Insulating floor of a three-pole 500 V switch, placing contacts and terminals and guiding a carrier. Datum: cam axis, z 0 underneath; poles at y 0 and ±18.8.
- Housing bay: 66.9 x 53.3 mm. Snap arms, 3.4 mm wide, pass beyond x ±30.6 at y ±9.4.
- Carrier: 8 mm wide, slides 5.3 mm along y at z 2.1.
- Passing through: 13 mm journal; 4 mm crank pin, 9 mm out, swinging ±17° about x; carrier tooth, x −7 to −2.4, y 0 to 8.5.
- Each pole, both sides: 1.5 mm contact strip, leg at x 16.2 to 17.7, lower edge z 6.9, pushed 3 N towards −y.
- Terminal cage: 19 x 11 mm from x 12.1, underside z 18.5. Its screw's 2 N·m puts 230 N on one long edge.
- Wires stop at z 12.
- Cover walls between poles end at z 15.
- 50,000 a year, −25 to +40 °C.

Most of this part is ribs on a 2 mm floor, and most of these place something that carries current. All of them stand the same way, so the mould opens with a straight pull. Glass-filled, flame-retardant nylon stays stiff beside warm terminals.

Between the poles stand 1.6 mm walls up to z 20. The cover's walls come down on both sides to z 15, so along them an arc or a surface leak has to go round a 5 mm overlap. There is no overlap in the 8.2 mm gap that the carrier fills, nor beyond x ±29, where the snap arms pass.

The ends of these walls and two pairs of low guides leave the carrier 0.1 mm a side. Each contact's leg stands in a slot 1.7 mm wide at its foot, and a rib behind the strip takes the contact force.

Each cage rests on two long ribs. The shorter is about 13 x 1.25 mm at its top, so a rolling cage loads it with 230 / 16 = 14 MPa.

The wire stops are hollow from below with walls of 1.6 to 1.8 mm, because solid blocks would sink. One joined opening in the floor passes the journal, pin and tooth.

CAD program (FreeCAD, mm):

```python
"""Contact tray. Its underside, z 0 in the brief, is at z 22 here; x and y are the same."""

import FreeCAD as App
import Part
from FreeCAD import Vector
from math import radians, sin, tan

DRAFT, PLAY, RIB, WALL = 0.6, 0.1, 1.6, 2
SIDES = (-1, 1)
WEB = 1.3
POLE_PITCH = 18.8
POLES, GAPS = (-POLE_PITCH, 0, POLE_PITCH), (-POLE_PITCH / 2, POLE_PITCH / 2)
DECK_Z = 37
BAY_L = 67.2
BAY_W = 53.6
NOTCH_X, NOTCH_W = 33, 3.4
ARM_T = 2.4
BARB = 1.5
TRAY_Z = 22
PARTITION_Z = 42
BED_Z = TRAY_Z + WALL
JOURNAL_D = 13
SWING = 34
CRANK_R, PIN_D, PIN_Z = 9, 4, 27
CARRIER_W = 8
TOOTH_OUT = 7
TOOTH_L = 3.2
CONTACT_Z, STRIP_T, STRIP_H, STRIP_W, STRIP_BEND = 32.9, 1.5, 8, 6.6, 1.2
STRIP_X = 16.2
CAGE_X = 12.1
CAGE_Z = 40.5
WIRE_Z = 34
CAGE_BACK = 4
TUNNEL_L = 10
TUNNEL_W = 7.2
CAGE_NUT = 5
JAW_GAP = 1
JAW_T = 0.8
JAW_TRAVEL = 4.5
PIN_Y = -CRANK_R * sin(radians(SWING / 2))
STROKE = -2 * PIN_Y
FIXED_Y = -STRIP_W / 2 - STRIP_BEND
CAGE_L = CAGE_BACK + TUNNEL_L + CAGE_NUT
JAW_X = STRIP_X + STRIP_T + JAW_GAP


def rectangle(length, width, x, y, z):
    """Rectangular wire centred on x, y at height z."""
    a, b = length / 2, width / 2
    corners = [(-a, -b), (a, -b), (a, b), (-a, b), (-a, -b)]
    return Part.makePolygon([Vector(x + dx, y + dy, z) for dx, dy in corners])


def rounded_rectangle(length, width, radius, x, y, z):
    """Rectangular wire with round corners, centred on x, y at height z."""
    a, b = length / 2 - radius, width / 2 - radius
    centres = [(a, b), (-a, b), (-a, -b), (a, -b)]
    arcs = [Part.makeCircle(radius, Vector(x + dx, y + dy, z), Vector(0, 0, 1), 90 * i, 90 * i + 90)
            for i, (dx, dy) in enumerate(centres)]
    edges = []
    for arc, following in zip(arcs, arcs[1:] + arcs[:1]):
        edges += [arc, Part.makeLine(arc.Vertexes[-1].Point, following.Vertexes[0].Point)]
    return Part.Wire(edges)


def block(x0, x1, y0, y1, z0, z1, xs=(1,), ys=(1,), rows=(0,)):
    """Drafted ribs or pockets, mirrored by the signs in xs and ys, and repeated at each y in rows."""
    length, width = abs(x1 - x0), abs(y1 - y0)
    inset = abs(z1 - z0) * tan(radians(DRAFT))
    solids = []
    for i in xs:
        for j in ys:
            for row in rows:
                x, y = i * (x0 + x1) / 2, row + j * (y0 + y1) / 2
                start = rectangle(length, width, x, y, z0)
                end = rectangle(length - 2 * inset, width - 2 * inset, x, y, z1)
                solids.append(Part.makeLoft([start, end], True, True))
    return solids


def pad(length, width, radius, z0, z1, at=(0, 0), taper=DRAFT):
    """Drafted pad or pocket with round corners."""
    start = rounded_rectangle(length, width, radius, at[0], at[1], z0)
    if not taper:
        return Part.Face(start).extrude(Vector(0, 0, z1 - z0))
    inset = abs(z1 - z0) * tan(radians(taper))
    end = rounded_rectangle(length - 2 * inset, width - 2 * inset, radius - inset, at[0], at[1], z1)
    return Part.makeLoft([start, end], True, True)


half_l, half_w, track = BAY_L / 2 - 0.3, BAY_W / 2 - 0.3, CARRIER_W / 2 + PLAY
inner, outer, side_y = STRIP_X - PLAY, STRIP_X + STRIP_T + PLAY, STRIP_W / 2 + PLAY
back_y, end_y, seat_z = FIXED_Y - STRIP_T, -POLE_PITCH / 2, CONTACT_Z - STRIP_H / 2
rest_y, jaw_x = TUNNEL_W / 2, JAW_X + JAW_TRAVEL + JAW_T
nest = [(inner - WEB, inner, -STRIP_W / 2, side_y + RIB, CAGE_Z),  # slot of the fixed contact
        (inner - 1, outer + 0.5, side_y, side_y + 1, CAGE_Z),
        (outer, jaw_x, -rest_y - 1, rest_y + 1, WIRE_Z),  # wire stop under the whole of the open jaw
        (inner - 1, outer + 1, -RIB / 2, RIB / 2, seat_z),
        (inner - WEB, CAGE_X + CAGE_L, rest_y, rest_y + RIB, CAGE_Z),  # rests of the cage
        (outer, CAGE_X + CAGE_L, -rest_y - RIB, -rest_y, CAGE_Z),
        (outer, outer + RIB, end_y, -rest_y, DECK_Z),
        (inner - 2 * RIB, inner - RIB, end_y, back_y, DECK_Z),  # takes the contact force
        (inner - 2.8 * RIB, inner - 1.8 * RIB, end_y, FIXED_Y, seat_z)]

tray = pad(2 * half_l, 2 * half_w, 1.2, TRAY_Z, BED_Z)
for x0, x1, y0, y1, top in nest:
    tray = tray.fuse(block(x0, x1, y0, y1, BED_Z, top, xs=SIDES, rows=POLES)).removeSplitter()
walls = block(track, CAGE_X + CAGE_L + 1, -RIB / 2, RIB / 2, BED_Z, PARTITION_Z, xs=SIDES, rows=GAPS)  # walls between the poles
tray = tray.fuse(walls).removeSplitter()
guides = block(track, track + RIB, POLE_PITCH / 2, half_w, BED_Z, PIN_Z, xs=SIDES, ys=SIDES)  # guides of the carrier
tray = tray.fuse(guides).removeSplitter()
tray = tray.common(pad(2 * half_l, 2 * half_w, 1.2, TRAY_Z, PARTITION_Z)).removeSplitter()

tray = tray.cut(block(outer + RIB, jaw_x - RIB, -side_y, side_y, TRAY_Z, WIRE_Z - RIB, xs=SIDES, rows=POLES))
tray = tray.cut(Part.makeCylinder(JOURNAL_D / 2 + PLAY, WALL, Vector(0, 0, TRAY_Z)))
tray = tray.cut(pad(PIN_D + 2, STROKE + PIN_D + 1, 1, TRAY_Z, BED_Z, (CRANK_R - 0.6, 0), taper=0))  # for the crank pin
tray = tray.cut(pad(TOOTH_OUT, STROKE + TOOTH_L + 0.5, 0.2, TRAY_Z, BED_Z,
                    (-TOOTH_OUT / 2 - 0.4, (STROKE + TOOTH_L - 0.3) / 2), taper=0))  # for the carrier's tooth
tray = tray.cut(block(NOTCH_X - ARM_T - BARB - 0.2, BAY_L, -NOTCH_W / 2 - 0.6, NOTCH_W / 2 + 0.6,
                      PARTITION_Z, TRAY_Z, xs=SIDES, rows=GAPS))  # room for the snap arms

result = tray.removeSplitter()
Part.show(result)
```
